The battery of a delivery robot comes out through an opening in a steel door. We want a removable lid for it. Coordinates: x from the opening's middle, z from the floor.

The opening is 256 mm wide, from z = 250 to 455. The door's outer face is flat and has M4 nuts pressed in at x = ±135, z = 280 and 440. Round the lid lies a thin white panel whose cut-out ends at x = ±158 and z = 468. The lid carries a lift handle, 44 x 96 mm on an M22 threaded stem with a nut behind, and a nameplate of 110 x 50 mm with 3.4 mm holes at ±48, ±18 from its middle.

It only carries itself and must look like the white panels. Fitters remove it with hand tools. One per robot, 150 a year.

Since the lid carries only itself, I make it a flat sheet: 1.5 mm aluminium 5052, laser-cut and powder coated white. At 310 x 219 mm it weighs about 0.27 kg.

It runs from z = 246 to 465. That laps the opening by 27 mm at the sides, 10 mm at the top and 4 mm at the bottom, and leaves a 3 mm gap to the white panel at the sides and top. Four 4.5 mm holes match the door's nuts.

The handle sits low, in a 22.3 mm hole at z = 305, and the nameplate above it at z = 405, with 27 mm between them. Both lie over the opening, so the handle's nut and the nameplate's nuts have room behind.

The sheet is too thin to tap for the nameplate, so it has four 4.2 mm holes for M3 press nuts.

The part in OpenSCAD (millimetres):

```openscad
// Battery hatch, drawn lying flat: y is the brief's z, the height from the floor, and the face on the door is z = 0.

$fn = 96;

CLEAR_M4 = 4.5;
CLINCH_M3 = 4.2;  // press nut hole
PANEL_HOLE = 22.3;  // IEC 60947-5-1 panel controls
SKIN_T = 1.5;
HATCH_X = 155;
HATCH_Z = 246;
HATCH_TOP = 465;
HATCH_R = 3;
NAMEPLATE = [110, 50];
NAMEPLATE_Z = 405;
LATCH_Z = 305;

function four(x, y) = [[x, y], [-x, y], [-x, -y], [x, -y]];
function across(x, y) = [[x, y], [-x, y]];

HATCH_SCREWS = concat(across(135, 280), across(135, 440));
NAMEPLATE_SCREWS = [for (p = four(NAMEPLATE[0] / 2 - 7, NAMEPLATE[1] / 2 - 7)) [p[0], NAMEPLATE_Z + p[1]]];

module holes(points, d) {
    for (p = points)
        translate(p)
            circle(d = d);
}

module hatch() {
    linear_extrude(SKIN_T)
        difference() {
            translate([0, (HATCH_Z + HATCH_TOP) / 2])
                offset(r = HATCH_R)
                    square([2 * (HATCH_X - HATCH_R), HATCH_TOP - HATCH_Z - 2 * HATCH_R], center = true);
            holes(HATCH_SCREWS, CLEAR_M4);
            holes(NAMEPLATE_SCREWS, CLINCH_M3);
            holes([[0, LATCH_Z]], PANEL_HOLE);
        }
}

hatch();
```
